A servo drive's safety card needs a housing that a fitter can lift off and replace on the machine, in a signal colour and flame-retardant; 4,000 a year, IP54. It stands on a flat metal lid with up to 40 mm of height above, and presses a foam seal there; M3 threads in the lid lie at (±30.8, 190), lengths counted from the motor's mounting face. The card is 56 mm wide, but 50 between 184 and 196, runs from 128 to 243, has its top 4.3 mm above the lid and is held at (±23.8, 160) and (±23.8, 238). Four lamps at (−14.3, 133), (−14.3, 138), (8.4, 133) and (14.3, 133) must show through a translucent pane, 39 x 23.3 x 3.3 mm, from 125 to 148.3, by clear light pipes of 3 mm glued into it; the pane itself is glued down and held by a screw at (−5.7, 133).

Polycarbonate in V0 grade is tough, takes the colour right through and moulds in one piece with all its posts. Walls are 2.2 mm and meet in 1.2 mm radii inside, because sharp corners invite cracks in this material. For the same reason the inner corners of the pane's bay and the roots of the card's posts and of the boss for the pane's screw have radii of 0.5 mm. These take room. The rounded edge of the step at the bay's back is 1 mm, as 1.5 would leave only 0.2 mm of the step flat. The bay's side walls are 2.0 mm, as another 0.1 mm would set the pane's edges on the radii. The front posts are 5.7 mm thick at the roof, as 6 mm would leave only 0.4 mm between them and a step in it; all four keep 1.5 mm of plastic round their pilot holes. The roots of the lid screws' bosses are still drawn sharp, though. Before the mould is cut they need radii of 0.5 mm too.

The card hangs from four posts with pilot holes for tapping screws, so shell and card come off together. The lid's screws lie outside the card's width, in bosses on the side walls. Under a tightened screw the plastic would creep and the seal go slack, so each boss has a stepped bore for a headed metal sleeve: the screw clamps the sleeve, and its head holds the shell down.

The pane sits in a bay sunk into the front. The bay's floor has four holes of 3.5 mm for the light pipes, and the pane's screw enters a blind hole, which lets no water in. The four holes go right through to the card, so the glue under the pane must run unbroken round them. Behind, the roof rises into two rounded humps, 26 mm above the lid, cut away beside the bosses for a screwdriver.

The model, in FreeCAD:

```python
"""Module shell. y counts back from the motor's mounting face; the lid's top, on which the shell stands, is at z = 105."""

import math
import FreeCAD as App
import Part
from FreeCAD import Vector

DRAFT = 1
SEAM_Z = 87.5
LID_TOP = 105
MODULE_Z = LID_TOP
MODULE_HALF, MODULE_LEAN, MODULE_BACK, MODULE_WALL = 32, 3, 247, 2.2
MODULE_SKIRT, MODULE_SKIRT_Z = 1, 111.5
CHEEK_EDGE, BROW_EDGE = 1, 0.6
MODULE_FILLET = 1.2  # where two walls meet: a little over half the wall
MODULE_ROOT = 0.5  # in the window's bay, and at the roots of posts
CHEEK_NOSE, CHEEK_Z, BROW_NOSE, DECK_Z, BROW_HALF, NOSE_L = 121, 124.1, 116.5, 124.8, 22.6, 45
HUMP_X, HUMP_Z, HUMP_NOSE = 18.6, 118.3, 28
BRIDGE_Y, BRIDGE_Z = 215, 127.8
MODULE_SCREW_X, MODULE_SCREW_Y, MODULE_BOSS_D, MODULE_BOSS_Z, MODULE_SEAT_Z = 30.8, 190, 8.4, 124.4, 122.2
MODULE_RELIEF_D = 10
SLEEVE_D = 5
SLEEVE_HEAD = (5.9, 0.8)
SLEEVE_PLAY = 0.15
MODULE_SCREWS = [(side * MODULE_SCREW_X, MODULE_SCREW_Y) for side in (-1, 1)]
BAY_HALF, BAY_BACK, BAY_Z, BEAD = 20, 151, 116, (2, 122.6)
WINDOW_T = 3.3
LAMP_Y, LAMP_X, WINDOW_SCREW_X = 133, 14.3, -5.7
LAMPS = [(-LAMP_X, LAMP_Y), (-LAMP_X, 138), (8.4, LAMP_Y), (LAMP_X, LAMP_Y)]
PIPE_D = 3
PILOT_D = 2.3
WINDOW_SCREW, WINDOW_SINK = (2.5, 8, 5), 0.4  # thread, length, head
BOARD_T, STANDOFF_L, OPTION_STACK = 1.6, 6, 11
POWER_Z = SEAM_Z
CONTROL_Z = POWER_Z + BOARD_T + STANDOFF_L
SAFETY_Z = CONTROL_Z + BOARD_T + OPTION_STACK
SAFETY_SCREWS = [(side * 23.8, y) for y in (160, 238) for side in (-1, 1)]
sin, cos, tan = (lambda a, f=f: f(math.radians(a)) for f in (math.sin, math.cos, math.tan))


def outline(points):
    """A flat polygon."""
    return Part.Face(Part.makePolygon(points + points[:1]))


def across(profile, half):
    """A side view's profile, extruded to both sides of the middle."""
    return profile.translated(Vector(-half, 0, 0)).extrude(Vector(2 * half, 0, 0))


def quarter(tip, top, middle, start=0):
    """An ellipse's arc from its long axis, or from the start angle in radians, to its short one."""
    return Part.ArcOfEllipse(Part.Ellipse(tip, top, middle), start, math.pi / 2).toShape()


def pad(half, y0, y1, corner, z):
    """A level rectangle with round corners, centred across."""
    x = half - corner
    places = [(x, y0 + corner, 270), (x, y1 - corner, 0), (-x, y1 - corner, 90), (-x, y0 + corner, 180)]
    arcs = [Part.makeCircle(corner, Vector(cx, cy, z), Vector(0, 0, 1), a, a + 90) for cx, cy, a in places]
    edges = []
    for arc, after in zip(arcs, arcs[1:] + arcs[:1]):
        edges += [arc, Part.makeLine(arc.Vertexes[-1].Point, after.Vertexes[0].Point)]
    return Part.Wire(edges)


def tapered_pad(half, y0, y1, corner, z, height, taper):
    """A block on such a rectangle; its walls lean in by the taper."""
    inset = height * tan(taper)
    top = pad(half - inset, y0 + inset, y1 - inset, corner - inset, z + height)
    return Part.makeLoft([pad(half, y0, y1, corner, z), top], True, True)


def cones(places, d0, z0, z1, draft):
    """Cast or moulded bosses and pins: d0 across at z0, and narrower by the draft toward z1."""
    d1 = d0 - 2 * abs(z1 - z0) * tan(draft)
    low, high = (d0, d1) if z1 > z0 else (d1, d0)
    return [Part.makeCone(low / 2, high / 2, abs(z1 - z0), Vector(x, y, min(z0, z1))) for x, y in places]


WINDOW_SEAT_Z, SLEEVE_SEAT_Z = BAY_Z + WINDOW_T - WINDOW_SINK, MODULE_SEAT_Z - SLEEVE_HEAD[1]
HUMP_R = (MODULE_HALF - HUMP_X) * cos(MODULE_LEAN) - (HUMP_Z - MODULE_Z) * sin(MODULE_LEAN)  # the side wall runs into the hump


def nose_profile(tip, top, back):
    """From the side: a quarter of an ellipse whose middle lies just under the rim, so that it leans in from there."""
    middle = Vector(0, tip + NOSE_L, MODULE_Z - 1)
    start = math.asin((MODULE_Z - middle.z) / (top - middle.z))
    arc = quarter(Vector(0, tip, middle.z), Vector(0, middle.y, top), middle, start)
    rest = Part.makePolygon([arc.Vertexes[-1].Point, Vector(0, back, top), Vector(0, back, MODULE_Z), arc.Vertexes[0].Point])
    return Part.Face(Part.Wire([arc] + rest.Edges))


def leaning(half, top, lean):
    """From the front: two walls that lean in."""
    x = half - (top - MODULE_Z) * tan(lean)
    profile = outline([Vector(-half, 0, MODULE_Z), Vector(half, 0, MODULE_Z), Vector(x, 0, top), Vector(-x, 0, top)])
    return profile.extrude(Vector(0, MODULE_BACK, 0))


def round_sides(solid, radius):
    """Rounds a nose where its top runs into its side walls."""
    edges = []
    for e in solid.Edges:
        c = e.CenterOfMass
        if abs(c.x) > 1 and c.z > MODULE_Z + 1 and c.y < MODULE_SCREW_Y - 1:
            edges.append(e)
    return solid.makeFillet(radius, edges)


def module_body(wall):
    """The module's bulk, or with wall the room in it."""
    r, half = HUMP_R - wall, MODULE_HALF - wall / cos(MODULE_LEAN)
    body = across(nose_profile(CHEEK_NOSE + wall, CHEEK_Z - wall, MODULE_SCREW_Y), MODULE_HALF + 1)
    body = body.common(leaning(half, DECK_Z, MODULE_LEAN))
    body = round_sides(body, MODULE_FILLET if wall else CHEEK_EDGE)

    # the middle of the nose stands forward
    brow = across(nose_profile(BROW_NOSE + wall, DECK_Z - wall, MODULE_SCREW_Y), BROW_HALF + 1)
    brow = brow.common(leaning(BROW_HALF + 0.3 - wall, DECK_Z + 1, DRAFT))
    brow = round_sides(brow, MODULE_FILLET if wall else BROW_EDGE)
    body = body.fuse(brow).removeSplitter()

    # two humps, with the deck between them
    deck = DECK_Z - wall
    touch = (HUMP_X + r * cos(MODULE_LEAN), HUMP_Z + r * sin(MODULE_LEAN))
    foot = (HUMP_X - math.sqrt(r**2 - (deck - HUMP_Z) ** 2), deck)

    def at(x, z):
        return Vector(x, MODULE_SCREW_Y, z)

    walls, humps = [], []
    for side in (-1, 1):
        side_touch, side_foot = at(side * touch[0], touch[1]), at(side * foot[0], foot[1])
        walls.append(Part.makeLine(at(side * half, MODULE_Z), side_touch))
        humps.append(Part.Arc(side_touch, at(side * HUMP_X, HUMP_Z + r), side_foot).toShape())
    profile = Part.Wire([
        Part.makeLine(at(-half, MODULE_Z), at(half, MODULE_Z)),
        walls[1],
        humps[1],
        Part.makeLine(at(foot[0], deck), at(-foot[0], deck)),
        humps[0],
        walls[0],
    ])
    back = Part.Face(profile).extrude(Vector(0, MODULE_BACK - MODULE_SCREW_Y, 0))

    front, low, top = BRIDGE_Y + wall, deck - 1, BRIDGE_Z - wall
    bridge = across(outline([
        Vector(0, front, low),
        Vector(0, MODULE_BACK + 5, low),
        Vector(0, MODULE_BACK + 5, top),
        Vector(0, front + (top - low) * tan(5), top),
    ]), HUMP_X)
    if wall:
        bridge = bridge.makeFillet(MODULE_FILLET, [e for e in bridge.Edges if e.CenterOfMass.z > top - 0.01 and e.CenterOfMass.y < front + 1])
    back = back.fuse(bridge).removeSplitter()

    rear = MODULE_BACK - wall  # the back wall leans in from here
    behind = across(outline([
        Vector(0, rear + tan(1.5), MODULE_Z - 1),
        Vector(0, MODULE_BACK + 10, MODULE_Z - 1),
        Vector(0, MODULE_BACK + 10, MODULE_Z + 30),
        Vector(0, rear - 30 * tan(1.5), MODULE_Z + 30),
    ]), MODULE_HALF + 1)
    back = back.cut(behind)
    if wall:
        back_face = max(back.Faces, key=lambda f: f.CenterOfMass.y)
        back = back.makeFillet(MODULE_FILLET, [e for e in back_face.Edges if e.CenterOfMass.z > MODULE_Z + 1])
    body = body.fuse(back).removeSplitter()

    # each hump runs out in a dome
    middle = Vector(0, MODULE_SCREW_Y, HUMP_Z)
    arc = quarter(Vector(0, MODULE_SCREW_Y - HUMP_NOSE + wall, HUMP_Z), Vector(0, MODULE_SCREW_Y, HUMP_Z + r), middle)
    rest = Part.makePolygon([arc.Vertexes[-1].Point, middle, arc.Vertexes[0].Point])
    dome = Part.Face(Part.Wire([arc] + rest.Edges)).revolve(middle, Vector(0, 1, 0), 150)
    dome.rotate(middle, Vector(0, 1, 0), -75)
    for side in (-1, 1):
        body = body.fuse(dome.translated(Vector(side * HUMP_X, 0, 0))).removeSplitter()
    return body


def hump_blend(level, inner, outer, front, back):
    """The blend at the foot of the right hump, where it rises from the flat at this level."""
    arc = quarter(
        Vector(HUMP_X, MODULE_SCREW_Y - HUMP_NOSE, HUMP_Z),
        Vector(HUMP_X + HUMP_R, MODULE_SCREW_Y, HUMP_Z),
        Vector(HUMP_X, MODULE_SCREW_Y, HUMP_Z),
    )
    rest = Part.makePolygon([
        arc.Vertexes[-1].Point,
        Vector(HUMP_X + HUMP_R, MODULE_BACK, HUMP_Z),
        Vector(HUMP_X, MODULE_BACK, HUMP_Z),
        arc.Vertexes[0].Point,
    ])
    hump = Part.Face(Part.Wire([arc] + rest.Edges)).revolve(Vector(HUMP_X, 0, HUMP_Z), Vector(0, -1, 0), 180)
    flat = Part.makeBox(4 * MODULE_HALF, MODULE_BACK - BAY_BACK, level - MODULE_Z, Vector(-2 * MODULE_HALF, BAY_BACK, MODULE_Z))
    blend = hump.fuse(flat).removeSplitter()
    foot = []
    for e in blend.Edges:
        c = e.CenterOfMass
        if abs(c.z - level) < 0.01 and abs(c.x - HUMP_X) < HUMP_R and BAY_BACK + 1 < c.y < MODULE_BACK - 1:
            foot.append(e)
    blend = blend.makeFillet(MODULE_FILLET, foot)
    return blend.common(Part.makeBox(outer - inner, back - front, HUMP_R, Vector(inner, front, level - 1)))


def module_outside():
    body = module_body(0)
    deck_half, cheek_half = BROW_HALF - BROW_EDGE - 0.1, MODULE_HALF - 2 * CHEEK_EDGE  # so far they are flat
    for blend in (
        hump_blend(DECK_Z, 0, deck_half, BROW_NOSE + NOSE_L + 1, BRIDGE_Y + 1),
        hump_blend(CHEEK_Z, deck_half, cheek_half, CHEEK_NOSE + NOSE_L, MODULE_SCREW_Y - 1),
    ):
        body = body.fuse([blend, blend.mirror(Vector(0, 0, 0), Vector(1, 0, 0))]).removeSplitter()

    skirt = tapered_pad(MODULE_HALF + MODULE_SKIRT, CHEEK_NOSE - 10, MODULE_BACK + 0.7, 2, MODULE_Z, MODULE_SKIRT_Z - MODULE_Z, DRAFT)
    skirt = skirt.makeChamfer(1.4, [e for e in skirt.Edges if e.CenterOfMass.z > MODULE_SKIRT_Z - 0.01])
    skirt = skirt.common(across(nose_profile(CHEEK_NOSE + 0.1, CHEEK_Z - 0.1, MODULE_BACK + 1), MODULE_HALF + 2))
    body = body.fuse(skirt)
    body = body.fuse(cones(MODULE_SCREWS, MODULE_BOSS_D, MODULE_Z, MODULE_BOSS_Z, 0.5)).removeSplitter()
    body = body.cut(cones(MODULE_SCREWS, MODULE_RELIEF_D, HUMP_Z + HUMP_R + 1, MODULE_BOSS_Z, DRAFT))  # the humps give way to the screwdriver
    body = body.cut(cones(MODULE_SCREWS, MODULE_BOSS_D - 2.2, MODULE_BOSS_Z, SLEEVE_SEAT_Z, DRAFT))

    # the window's bay, with a bead along its back
    bead_y = BAY_BACK - BEAD[0] + 0.2
    bay = across(outline([
        Vector(0, BROW_NOSE, BAY_Z),
        Vector(0, BAY_BACK - BEAD[0], BAY_Z),
        Vector(0, bead_y, BEAD[1]),
        Vector(0, BAY_BACK - 0.1, BEAD[1]),
        Vector(0, BAY_BACK, DECK_Z + 1),
        Vector(0, BROW_NOSE, DECK_Z + 1),
    ]), BAY_HALF + 1)
    bay = bay.makeFillet(1, [e for e in bay.Edges if e.CenterOfMass.distanceToPoint(Vector(0, bead_y, BEAD[1])) < 0.01])
    bay = bay.common(leaning(BAY_HALF - 0.3, DECK_Z + 2, -1.5))  # the window lies flat between the corners' radii
    corners = []
    for e in bay.Edges:
        c = e.CenterOfMass
        if c.y > BROW_NOSE + 1 and c.z < DECK_Z + 0.5:  # front and top are open
            if abs(c.x) > 1 or c.z < BAY_Z + 0.1 or c.y > BAY_BACK - 0.2:  # all but the bead's own round
                corners.append(e)
    body = body.cut(bay.makeFillet(MODULE_ROOT, corners))
    return body.cut(cones([(WINDOW_SCREW_X, LAMP_Y)], 0.88 * WINDOW_SCREW[0], BAY_Z, WINDOW_SEAT_Z - WINDOW_SCREW[1] - 0.5, 0.5))  # blind, so that it lets no water in


def lies_on(edge, solid):
    """Whether the edge's middle is on the solid's surface."""
    middle = Part.Vertex(edge.valueAt((edge.FirstParameter + edge.LastParameter) / 2))
    return solid.Shells[0].distToShape(middle)[0] < 0.001


def module_inside():
    """What the mould's core forms"""
    floor, board_top = BAY_Z - MODULE_WALL, SAFETY_Z + BOARD_T
    screw = [(WINDOW_SCREW_X, LAMP_Y)]
    bulk = module_body(MODULE_WALL)
    bay = tapered_pad(BAY_HALF + MODULE_WALL - 0.3, BROW_NOSE - 5, BAY_BACK + 0.5, 1, floor, 12, -1.5)
    room = bulk.cut(bay)
    room = room.makeFillet(MODULE_FILLET, [e for e in room.Edges if e.BoundBox.ZMax > BAY_Z and lies_on(e, bay) and lies_on(e, bulk)])  # where the bay's walls meet the roof

    room = room.cut(cones(screw, 5.6, floor, board_top + 0.3, DRAFT))
    root = Vector(WINDOW_SCREW_X, LAMP_Y, floor)
    room = room.makeFillet(MODULE_ROOT, [e for e in room.Edges if e.CenterOfMass.distanceToPoint(root) < 0.01])

    room = room.cut(cones(SAFETY_SCREWS, 5.9, HUMP_Z + HUMP_R, board_top, 0.6))  # so slim that their roots clear the step in the roof
    roots = []
    for e in room.Edges:
        c = e.CenterOfMass
        if e.BoundBox.ZMin > BAY_Z and any(math.hypot(c.x - x, c.y - y) < 3.2 for x, y in SAFETY_SCREWS):
            roots.append(e)
    room = room.makeFillet(MODULE_ROOT, roots)

    room = room.cut(cones(MODULE_SCREWS, MODULE_BOSS_D, MODULE_BOSS_Z, MODULE_Z, 0.5))
    room = room.cut(cones(MODULE_SCREWS, MODULE_RELIEF_D + 2 * MODULE_WALL, HUMP_Z + HUMP_R, MODULE_BOSS_Z - MODULE_WALL, DRAFT))
    holes = cones(MODULE_SCREWS, SLEEVE_D + SLEEVE_PLAY + 2 * (SLEEVE_SEAT_Z - MODULE_Z) * tan(0.5), MODULE_Z, SLEEVE_SEAT_Z, 0.5)
    holes += cones(SAFETY_SCREWS[:2], PILOT_D + 0.1, board_top, CHEEK_Z - 3, 0.5)
    holes += cones(SAFETY_SCREWS[2:], PILOT_D + 0.1, board_top, BRIDGE_Z - 2, 0.5)
    holes += [Part.makeCylinder((PIPE_D + 0.5) / 2, MODULE_WALL, Vector(x, y, floor)) for x, y in LAMPS]
    return room.fuse(holes)


shell = module_outside().cut(module_inside())

result = shell
Part.show(result)
```
